- Conductor in the middle of a cable bushing. It takes 600 A, and 12.5 kA for 1 s, from a cable connector into a gas-filled switchgear tank.
- Datum: the bushing's axis and its seat on the tank's outer face.
- Epoxy is cast round it from 120 mm inside to 116 mm outside. The resin's outer tip is only 39.9 mm in diameter.
- The connector's M16 stud enters 24 mm at that tip. Tightening it must not twist the rod in the resin.
- Inside, a flat copper conductor lies against the rod, its face on the rod's axis. It starts 127 mm from the seat. One M12 x 25 bolt passes 8 mm of it, 150 mm from the seat.
- On most bushings that conductor has a bed 30.1 mm wide, which ends 183 mm from the seat and must keep it from turning about the bolt.
- 95 kV impulse; dry SF6 inside.
- 720 a year.

720 rods a year suit bar stock on a lathe, with one milled flat. ETP copper carries the current and is left bare.

- **Diameter 30 mm:** 600 / 707 mm² ≈ 0.85 A/mm². It leaves 5 mm of resin at the cone's tip and fits the 30.1 mm bed.
- **Flat:** the last 50 mm are milled down to the axis. The bed's sides enclose it, so the conductor cannot turn about its bolt. It starts 2 mm before the conductor.
- **Half section:** ahead of the joint, 353 mm² carry the fault at 35 A/mm², which warms them by 35² x 0.021 / 3.4 ≈ 8 K in 1 s.
- **Threads:** M16 is 29 mm deep, so the stud never bottoms. M12 goes through the 15 mm half-round and holds 1.25 diameters.
- **Plain round skin:** it has no edges inside the resin to concentrate the field. Bonded over 236 mm, it also takes the stud's torque.

The model, in build123d:

```python
"""Bushing rod."""

from build123d import *

X = Vector(1, 0, 0)
Y = Vector(0, 1, 0)
UP = (Align.CENTER, Align.CENTER, Align.MIN)
CUT = Mode.SUBTRACT
COARSE = {3: 0.5, 4: 0.7, 5: 0.8, 8: 1.25, 10: 1.5, 12: 1.75, 16: 2}  # pitches
TAP_DRILL = {3: 2.5, 4: 3.3, 5: 4.2, 8: 6.8, 10: 8.5, 12: 10.2, 16: 14}
BUSHING_REACH = 250
COLLAR_L = 35
CONE_L = 81
CONE_THREAD = 16
CONE_DEEP = 29
ROD_D = 30
ROD_IN = 175
ROD_FLAT = 50
BRACKET_BOLT = 100


def aim(origin, z_dir, x_dir=None):
    """A place whose z axis points along z_dir."""
    return Location(Plane(origin, x_dir=x_dir or (Y if abs(Vector(z_dir).X) > 0.9 else X), z_dir=z_dir))


def outline(points):
    """A face through corners (u, v) or (u, v, radius)."""
    face = Face(Wire.make_polygon([p[:2] for p in points]))
    for radius in sorted({p[2] for p in points if len(p) > 2}):
        spots = [Vector(p[:2]) for p in points if p[2:] == (radius,)]
        face = face.fillet_2d(radius, [v for v in face.vertices() if any((Vector(v) - s).length < 1e-3 for s in spots)])
    return face if face.normal_at().Z > 0 else -face


def turned(*profile):
    """A body of revolution about z through (radius, z) or (radius, z, corner radius)."""
    with BuildPart() as body:
        with BuildSketch(Plane.XZ):
            add(outline(profile))
        revolve(axis=Axis.Z)
    return body.part


def tapped_hole(d, face, way, deep):
    """Points of a profile: a blind thread and the drilled hole under it, from the mouth to the axis."""
    end, floor = face + way * deep, face + way * (deep + 3 * COARSE[d])
    return [(d / 2, face), (d / 2, end), (TAP_DRILL[d] / 2, end), (TAP_DRILL[d] / 2, floor), (0, floor)]


tip = COLLAR_L + CONE_L
with BuildPart() as rod:
    add(turned((0, -ROD_IN), (ROD_D / 2, -ROD_IN, 3), (ROD_D / 2, tip), *tapped_hole(CONE_THREAD, tip, -1, CONE_DEEP)))
    with Locations((ROD_D / 2, 0, -ROD_IN)):
        Box(ROD_D, ROD_D, ROD_FLAT, align=UP, mode=CUT)
    with Locations(aim((0, 0, BRACKET_BOLT - BUSHING_REACH), X)):
        Hole(6)

result = rod.part
```
